The rear end of each handle rod on our vacuum lifter needs a carriage that runs on the fixed arm beside it. Rod and arm are parallel steel tubes of 25 mm, level, with axes 31 mm apart.

Two blocks on the arm, 237 mm apart, stop it; the travel must be 192 mm. With the carriage against the front one, measured back from there:

- a 12 mm lock ball, fitted from the rod's outer side, works at 11 mm into a hole in the arm.
- a vertical 5 mm spring pin, 32 mm long, crosses the rod at 38 mm.

From the tubes' axes there are 17 mm free above and 22.5 mm below, and 54 mm from the rod's axis toward the arm's side.

The handle levers the rod against the carriage with up to 206 N. Wet and gritty; 600 a year, left and right alike.

Travel and stops fix the length: 237 - 192 = 45 mm. The block is milled from acetal, which slides on steel tube in the wet without rusting. Both bores are cut in one set-up, so they stay parallel.

The two bores differ. The rod is fixed, so its seat is 25.1 mm. On the arm the block slides, so that bore is 25.3 mm, which leaves room for grease and for the plastic to swell. Under 206 N the pressure on the arm is 206 / (25 × 45) = 0.18 N/mm², very little for acetal.

The body is 70 x 32 mm. At that height it passes 1 mm under the face above, and the 32 mm pin ends flush. The ball's hole, 12.2 mm, runs from the arm's bore right out through the far side, because the ball goes in from there. The pin's hole goes through from top to bottom, so one piece serves both sides.

The model, in OpenSCAD:

```openscad
// Slider. Fixed on the guide rod, whose axis is y; it runs on the handle arm.

$fn = 96;
eps = 0.01;

HANDLE_D = 25;
ARM_SEAT = HANDLE_D + 0.1;
ARM_SLIDE = HANDLE_D + 0.3;
STAY_X = 139;   // fixed arms
GUIDE_X = 170;  // sliding rods
BLOCK_H = 34;
BLOCK_IN = 120;
BLOCK_OUT = 190;
SLIDER_H = BLOCK_H - 2;
MID_BLOCK = [-336, -300];
SLIDER = [MID_BLOCK[1], -255];
LOCK_Y = -289;
LOCK_BALL = 12;
BALL_HOLE = LOCK_BALL + 0.2;
SLIDER_PIN_D = 5;
PLUG_PIN_Y = -262;

length = SLIDER[1] - SLIDER[0];

// A chamfer at the mouth of a hole.
module lead_in(d, size = 0.5) {
    translate([0, 0, -eps])
        cylinder(h = size + 2 * eps, r1 = d / 2 + size + eps, r2 = d / 2 - eps);
}

// A through hole along z, with a lead-in at both ends.
module bore(d, depth) {
    translate([0, 0, -eps])
        cylinder(h = depth + 2 * eps, d = d);
    lead_in(d);
    translate([0, 0, depth])
        mirror([0, 0, 1])
            lead_in(d);
}

module slab(w, h, r, depth) {
    linear_extrude(depth)
        offset(r = r)
            square([w - 2 * r, h - 2 * r], center = true);
}

difference() {
    translate([(BLOCK_OUT + BLOCK_IN) / 2 - GUIDE_X, length, 0])
        rotate([90, 0, 0])
            slab(BLOCK_OUT - BLOCK_IN, SLIDER_H, 10, length);

    for (hole = [[ARM_SEAT, 0], [ARM_SLIDE, STAY_X - GUIDE_X]])
        translate([hole[1], 0, 0])
            rotate([-90, 0, 0])
                bore(hole[0], length);

    translate([STAY_X - GUIDE_X, LOCK_Y - SLIDER[0], 0])
        rotate([0, 90, 0])
            cylinder(h = BLOCK_OUT - STAY_X + eps, d = BALL_HOLE);

    translate([0, PLUG_PIN_Y - SLIDER[0], -BLOCK_H])
        cylinder(h = 2 * BLOCK_H, d = SLIDER_PIN_D);
}
```
